Design the rear half of a hollow through rod for an air cylinder; vacuum passes along it.

Zero is the piston's rear face. With the rod drawn back, the housing's tail face is 13.5 mm behind zero; the rod then advances 70 mm. It slides in a 16 mm bronze bushing with a nitrile rod seal, both inside the housing.

At each end it receives a stud: M10 × 1, 19 mm long overall, of which the 6 mm nearest the shoulder is an 11.96 mm pilot with an O-ring. The front stud clamps the piston at 14 N m. The rear one belongs to a hose adapter, which is driven by a 5 mm hexagon key from inside the rod.

The rod must be held against turning from outside, even when fully advanced. Somebody may lean on the adapter, 13 mm beyond the rod's end, with 250 N. 2,000 a year, 0 to 60 °C.

Length first. At full advance the housing face lies 83.5 mm behind the piston. I make the rod 97.5 mm, so 14 mm always stands out for a spanner. Its flats are 14 mm apart and 7 mm long, and their arcs end 10.8 mm from the end, so they never reach the seal.

The rod is 42CrMo4, ground to 15.92 mm and hard chromed. The 6 mm bore passes a 5 mm hexagon key, which is 5.8 mm over its corners.

Both ends have the same socket: a 12 mm seat 6.5 mm deep with a lead-in for the O-ring, then M10 × 1 to 21 mm. One turning program cuts both.

Drawn back, 250 N acts 98 mm from the bushing's mouth, 24.5 N m. Even taken whole at the thinner wall round the 12 mm seat (268 mm³), that is 91 MPa, low for this steel.

CAD program (CadQuery, mm):

```python
"""Tail rod. z = 0 is its rear end, at the hose adapter; z runs forward to the piston's rear face at 97.5."""

import math
import cadquery as cq

ROD_D = 16
RUN_FIT = 0.08
EDGE = 0.3  # broken edges
LEAD_L, LEAD_W = 0.7, 0.4  # 30 degree lead-in that a seal or bush passes
CLIP_T = 1.5
CLIP_AT = 2.6
BOSS_H = 3
BUSHING_L = 10.9
PILOT_D = 12
STUD_D = 10
STUD_PITCH = 1
SOCKET_L, SOCKET_TAP, SOCKET_DEPTH, VACUUM_D = 6.5, 21, 23, 6
FLAT_AF = 14
FLAT_L = 7
FLAT_R = 8
BUMPER_T = 1.5
TAIL_OUT = 84  # bright rod outside the housing when the rod is drawn back
BOSS_Y = CLIP_AT + CLIP_T - BOSS_H  # the bushing's mouth, measured in from the housing's tail face; a retaining ring (CLIP) keeps the bushing in
PISTON_Y = BOSS_Y + BUSHING_L + BUMPER_T
TAIL_ROD_L = TAIL_OUT + PISTON_Y


def socket(z, way):
    """The seat and thread that take a stud, in a rod's end at z; way points into the rod."""
    core = (STUD_D - STUD_PITCH) / 2
    outline = [(0, 0), (PILOT_D / 2 + LEAD_W, 0), (PILOT_D / 2, LEAD_L), (PILOT_D / 2, SOCKET_L), (STUD_D / 2, SOCKET_L), (STUD_D / 2, SOCKET_TAP),
               (core, SOCKET_TAP), (core, SOCKET_DEPTH), (0, SOCKET_DEPTH + core * math.tan(math.radians(20)))]
    return (
        cq.Workplane("XZ")
        .polyline([(r, z + way * depth) for r, depth in outline])
        .close()
        .revolve(360, (0, 0, 0), (0, 1, 0))
    )


def flats(z):
    """Two spanner flats at a rod's end at z; each runs out in an arc that leads the rod seal on."""
    x = FLAT_AF / 2 + FLAT_R
    return (
        cq.Workplane("XZ")
        .pushPoints([(-x, z), (x, z)])
        .slot2D(2 * FLAT_L + 2 * FLAT_R, 2 * FLAT_R, 90)
        .extrude(ROD_D, both=True)
    )


rod = (
    cq.Workplane("XY")
    .circle((ROD_D - RUN_FIT) / 2)
    .extrude(TAIL_ROD_L)
    .faces("|Z")
    .edges()
    .chamfer(EDGE)
    .faces(">Z")
    .workplane()
    .hole(VACUUM_D)
    .cut(socket(0, 1))
    .cut(socket(TAIL_ROD_L, -1))
    .cut(flats(0))
)

result = rod
```
